Design the sliding block that joins motor, axle bearings and suspension of one driven wheel. Datum: the axle's line.

- Two upright 12 mm posts, 62 mm to each side of the axle. The block slides on them with 11 mm of travel each way, on ball bushes 21 mm in diameter and 30 mm long.
- At mid travel, fixed stops round the posts are 35.5 mm below and 56.5 mm above the axle. Springs 26 mm in diameter press down on the block round each post.
- Inner side: gearhead with a 34 mm boss on the axle's line and four M5 threads at ±33.2 mm sideways, 48.2 mm above and 18.2 mm below.
- Outer side: bearing housing with a 42 mm spigot, 6 mm long, and four M4 screws on a 54 mm circle, 30 degrees above and below level. A 21 mm axle head turns inside.
- The tyre pushes up with up to 140 N, 63 mm outside the posts.
- Width limit: 80 mm to each side.
- 200 a year.

Everything here depends on alignment: posts parallel, axle square to them, gearhead and housing on one line. One solid block of 6061, milled from flat bar, holds all of these, and the two long bores for the four bushes are made in one set-up.

The tyre's moment is 140 x 63 = 8.8 N m. Each post gets two bushes with their centres 36 mm apart, so a bush sees 8,800 / 2 / 36 = 122 N from it and doesn't cock. A single bush would have to take the moment within its own length.

Thickness is 28 mm, which leaves 3.5 mm of wall beside each 21 mm seat. The ears run from 24.5 mm below to 45.5 mm above the axle, exactly 11 mm from both stops. The seats end under a 3 mm roof, on which spring and upper stop bear. The middle rises to 56 mm to give the upper motor screws 5 mm of edge. A 42 mm bore, 19 mm deep, centres the housing, and a 34 mm bore behind it takes the gearhead's boss.

The model, in CadQuery:

```python
"""Wheel carrier. The origin is on the axle's line, in the gearhead's face; y is up, and z runs out to the wheel."""

import math
import cadquery as cq

GEAR_PCD = 94
GEAR_OFFSET = 15
GEAR_BOSS = 34
CARRIER_T = 28
CARRIER_LOW = -24.5
CARRIER_EAR = 45.5
CARRIER_TOP = 56
CARRIER_HALF, CARRIER_NECK, CARRIER_R = 76, 42, 7
SPIGOT_D = 42
BUSH_D = 21
BUSH_ROOF = 3
ROOF_HOLE = 13
MOTOR_SCREWS = [(a * GEAR_PCD / 8 ** 0.5, GEAR_OFFSET + b * GEAR_PCD / 8 ** 0.5) for a in (-1, 1) for b in (-1, 1)]
HOUSING_SCREWS = [(27 * math.cos(math.radians(a)), 27 * math.sin(math.radians(a))) for a in (30, 150, 210, 330)]
POST_Y = 62
CARRIER_THREAD = 10
TAP_RUNOUT = 3
SPIGOT_DEEP = 19
CLEAR = {3: 3.4, 4: 4.5, 5: 5.5, 6: 6.6, 8: 9}  # ISO 273 clearance holes
MOUTH_CHAMFER = 0.5


def both_sides(half):
    """The whole of a row of points that is symmetric about x = 0."""
    return [(-x, y) for x, y in reversed(half) if x] + list(half)


carrier = (
    cq.Workplane("XY")
    .polyline(both_sides([(CARRIER_HALF, CARRIER_LOW), (CARRIER_HALF, CARRIER_EAR), (CARRIER_NECK, CARRIER_EAR),
                          (CARRIER_NECK, CARRIER_TOP)]))
    .close()
    .extrude(CARRIER_T)
)
carrier = (
    carrier.edges("|Z")
    .edges(cq.selectors.BoxSelector((-CARRIER_NECK - 1, CARRIER_EAR - 1, 0),
                                    (CARRIER_NECK + 1, CARRIER_EAR + 1, CARRIER_T)))
    .fillet(CARRIER_R)
)
carrier = carrier.edges("|Z and >Y").fillet(3)

# gearhead boss, spigot and screws
carrier = (
    carrier.faces(">Z").workplane(origin=(0, 0, 0))
    .pushPoints([(0, 0)]).cboreHole(GEAR_BOSS, SPIGOT_D, SPIGOT_DEEP)
    .pushPoints(MOTOR_SCREWS).hole(CLEAR[5])
    .pushPoints(HOUSING_SCREWS).hole(4, CARRIER_THREAD)
    .pushPoints(HOUSING_SCREWS).hole(3.3, CARRIER_THREAD + TAP_RUNOUT)
)
carrier = carrier.faces(">Z").edges(cq.selectors.RadiusNthSelector(-1)).chamfer(MOUTH_CHAMFER)

# bush holes, from below
height = CARRIER_EAR - CARRIER_LOW
carrier = (
    carrier.copyWorkplane(cq.Workplane("XZ", origin=(0, CARRIER_LOW, CARRIER_T / 2)))
    .pushPoints([(-POST_Y, 0), (POST_Y, 0)])
    .cboreHole(ROOF_HOLE, BUSH_D, height - BUSH_ROOF)
)
carrier = carrier.faces("<Y").edges("%CIRCLE").chamfer(MOUTH_CHAMFER)

result = carrier
```
